Each end of a laser cutter's moving bridge is a sheet-steel box that needs an outer wall, the same for both ends, through which a technician can reach two beam mirrors inside; 240 are made a year. From the box's rear lower corner, the wall fits inside a folded hoop whose inner faces lie 1.5 mm ahead and 1.5 mm up, whose inner top is at 294.5 mm, and whose front slopes from 786 mm at the floor to 689 mm at the top with a 23.5 mm corner; its other three corners have a 2 mm inside radius. The mirrors stand about 63 mm behind the wall, 133 mm high, one at 85 or 210 mm depending on the end and one at 550 mm; a screwed cover hides the area behind a line from 690 mm at the floor to 565 mm at 245 mm high, and its front foot takes M4 screws at 608 mm, 188 mm high, and 678 mm, 48 mm high.

This wall carries no more than the cover and a leaning hand, so 1.5 mm DC01 matching the hoop will do. It is a flat blank that fills the hoop's inner outline and is welded into it.

Two openings reach the mirrors. The rear one runs from 30 to 260 mm, wide enough for either mirror position, so one wall serves both ends. The front one starts at 360 mm and follows the cover's slope, ending at 658 mm below and 558 mm above. That keeps its edge about 20 mm inside the cover. Both are 200 mm high, room for a hand and a key, with 12 mm corners.

A 100 mm web stays between them to hold the sheet flat. M4 threads would have only about two turns in 1.5 mm steel, so the cover's two front screws get 5.4 mm holes for clinch nuts. The wall is laser-cut without a bend. Its edges are drawn square but are brushed to R0.3 before welding, so that the openings don't cut a hand that reaches in. It is powder-coated after welding.

The part in CadQuery (millimetres):

```python
"""End wall. Under the screwed cover a hand opening gives onto each corner mirror.

x runs ahead from the box's rear lower corner. z is counted from the shop floor, so that corner lies at z = 842; y = 0 is the middle of the sheet.
"""

import cadquery as cq

COVER = 1.5
BEND_RADIUS = 2
CLINCH_HOLE = 5.4
GANTRY_TOP = 1138
GANTRY_BROW, GANTRY_CHIN, BROW_RADIUS = 690, 788, 25
SHROUD_FOOT_SCREWS = ((608, 1030), (678, 890))
HAND_HOLES_U = ((30, 260, 260), (360, 658, 558))
HAND_HOLES_Z = (860, 1060)
END_DECK_Z = (834, 842)
FLOOR = END_DECK_Z[1]

BOX_PATH = [(GANTRY_CHIN, FLOOR), (GANTRY_BROW, GANTRY_TOP), (0, GANTRY_TOP), (0, FLOOR)]

low, high = HAND_HOLES_Z
part = (
    cq.Workplane("XZ")
    .polyline(BOX_PATH)
    .close()
    .offset2D(-COVER)
    .extrude(COVER / 2, both=True)
    .edges("|Y and (<Z or <X)")
    .fillet(BEND_RADIUS)
    .edges("|Y")
    .edges(">Z")
    .edges(">X")
    .fillet(BROW_RADIUS - COVER)
)
for rear, chin, brow in HAND_HOLES_U:
    part = part.cut(
        cq.Workplane("XZ")
        .polyline([(rear, low), (chin, low), (brow, high), (rear, high)])
        .close()
        .extrude(COVER, both=True)
        .edges("|Y")
        .fillet(12)
    )
part = part.cut(
    cq.Workplane("XZ")
    .pushPoints(SHROUD_FOOT_SCREWS)
    .circle(CLINCH_HOLE / 2)
    .extrude(COVER, both=True)
)

result = part
```
